The drive electronics of an outdoor instrument cart need a sealed housing on the upright side of a leg, where two M4 threads lie 50 mm apart on a level line. Inside goes a circuit board of 90 x 72 mm with M3 fixings at 81 x 63 mm. Seven leads come from below through six M12 x 1.5 glands with 15 mm hexagons, and a breather with an M6 x 0.75 thread must also face down. Two M16 x 1.5 sockets, with 19 mm hexagons, must be reachable from one side.

An emergency stop button must be reachable from the other side. It needs a 16.2 mm hole and a flat for its 22 mm flange, and reaches 30 mm inward. A flat lid on soft gasket closes the front. The housing may stand out 80 mm from the leg. Rain, dew, -20 to 40 °C; two a year.

Two a year do not pay for a casting mould, and a folded box would have seams to seal. So the box is milled from one block of 6061 and anodised: 106 x 104 x 52 mm with 4 mm walls.

The pocket's corners have a 16 mm radius. That leaves solid metal in each corner for the lid's M3 threads, outside the dry space, and still clears the board. Four M3 threads in the floor hold the board, and two M4 screws through the floor hold the box to the leg before the board goes in. All six holes go right through the 4 mm floor, and past dry screws the rain that runs down behind the box could creep in. So the M4 screws are set with silicone sealant under their heads, of the neutral-curing kind, since the acid kind corrodes the board's copper. The M3 screws are set with thread sealant. A screw that has been taken out is cleaned and sealed afresh.

All six glands sit in the bottom wall in two rows, 26 mm apart along the row and 22 mm between rows, so the 15 mm hexagons clear each other by more than 4 mm. The breather sits between them, out of the rain.

The sockets go in one side wall, 36 mm apart. In the opposite wall a 24 mm recess, 1 mm deep, gives the stop button's flange its flat seat.

CAD program (CadQuery, mm):

```python
"""Control box, drawn lying on its back: the face on the leg is z = 0, the open front is up, and the bottom wall faces -y.
The origin lies midway between the two M4 screws."""

import math
import cadquery as cq

PITCH = {2.5: 0.45, 3: 0.5, 4: 0.7, 5: 0.8, 6: 1, 8: 1.25}
CLEAR = {2.5: 2.9, 3: 3.4, 4: 4.5, 5: 5.5, 6: 6.6, 8: 9}
BOX_L = 106
BOX_W = 104
BOX_H = 52
BOX_WALL = 4
BOX_CORNER = 4
BOX_POCKET_R = 16
BOX_LID_INSET = 4.5
BOX_SCREW_X = 25
GLANDS = [(x, z) for z in (17, 39) for x in (-26, 0, 26)]
VENT_AT = (13, 28)
BOX_SOCKETS, BOX_PORT_Z, STOP_Y, STOP_HOLE, STOP_SEAT_D, STOP_WALL = (14, -22), 36, 0, 16.2, 24, 3
BOARD_Y = 6
BOARD_HOLES = (81, 63)


def tapped(d, depth):
    """A tapped hole below the origin, its core drilled deeper with a 118 degree point."""
    core = round(d - PITCH[d], 2)
    bottom = -depth - 2.5 * PITCH[d]
    tip = bottom - core / 2 / math.tan(math.radians(59))
    return (
        cq.Workplane("XZ")
        .polyline([(0, 0), (d / 2, 0), (d / 2, -depth), (core / 2, -depth), (core / 2, bottom), (0, tip)])
        .close()
        .revolve(360, (0, 0), (0, 1))
        .val()
    )


BOX_LID_HOLES = (BOX_L - 2 * BOX_LID_INSET, BOX_W - 2 * BOX_LID_INSET)

pocket = (
    cq.Workplane("XY", origin=(0, 0, BOX_WALL))
    .box(BOX_L - 2 * BOX_WALL, BOX_W - 2 * BOX_WALL, BOX_H, centered=(True, True, False))
    .edges("|Z")
    .fillet(BOX_POCKET_R)
)
part = (
    cq.Workplane("XY")
    .box(BOX_L, BOX_W, BOX_H, centered=(True, True, False))
    .edges("|Z")
    .fillet(BOX_CORNER)
    .cut(pocket)
)

lid_hole = tapped(3, 8)
lid_holes = (
    cq.Workplane("XY", origin=(0, 0, BOX_H))
    .rarray(*BOX_LID_HOLES, 2, 2)
    .eachpoint(lambda loc: lid_hole.moved(loc), True)
)
part = part.cut(lid_holes)

part = (
    part.copyWorkplane(cq.Workplane("XY", origin=(0, BOARD_Y, BOX_WALL)))
    .rarray(*BOARD_HOLES, 2, 2)
    .hole(3, BOX_WALL)  # M3, right through: thread sealant on the screws
    .copyWorkplane(cq.Workplane("XY", origin=(0, 0, BOX_WALL)))
    .pushPoints([(BOX_SCREW_X, 0), (-BOX_SCREW_X, 0)])
    .hole(CLEAR[4], BOX_WALL)  # neutral-curing silicone under the screws' heads
)

bottom_wall = cq.Workplane("XZ", origin=(0, -BOX_W / 2, 0))
part = (
    part.copyWorkplane(bottom_wall)
    .pushPoints(GLANDS)
    .hole(12, BOX_WALL)  # M12 x 1.5
    .copyWorkplane(bottom_wall)
    .pushPoints([VENT_AT])
    .hole(6, BOX_WALL)  # M6 x 0.75
)

sockets = (
    cq.Workplane("YZ", origin=(-BOX_L / 2, 0, 0))
    .pushPoints([(y, BOX_PORT_Z) for y in BOX_SOCKETS])
    .circle(16 / 2)
    .extrude(BOX_WALL + 1)
)
part = (
    part.cut(sockets)
    .copyWorkplane(cq.Workplane("YZ", origin=(BOX_L / 2, 0, 0)))
    .pushPoints([(STOP_Y, BOX_PORT_Z)])
    .cboreHole(STOP_HOLE, STOP_SEAT_D, BOX_WALL - STOP_WALL, BOX_WALL + 1)
)

result = part
```
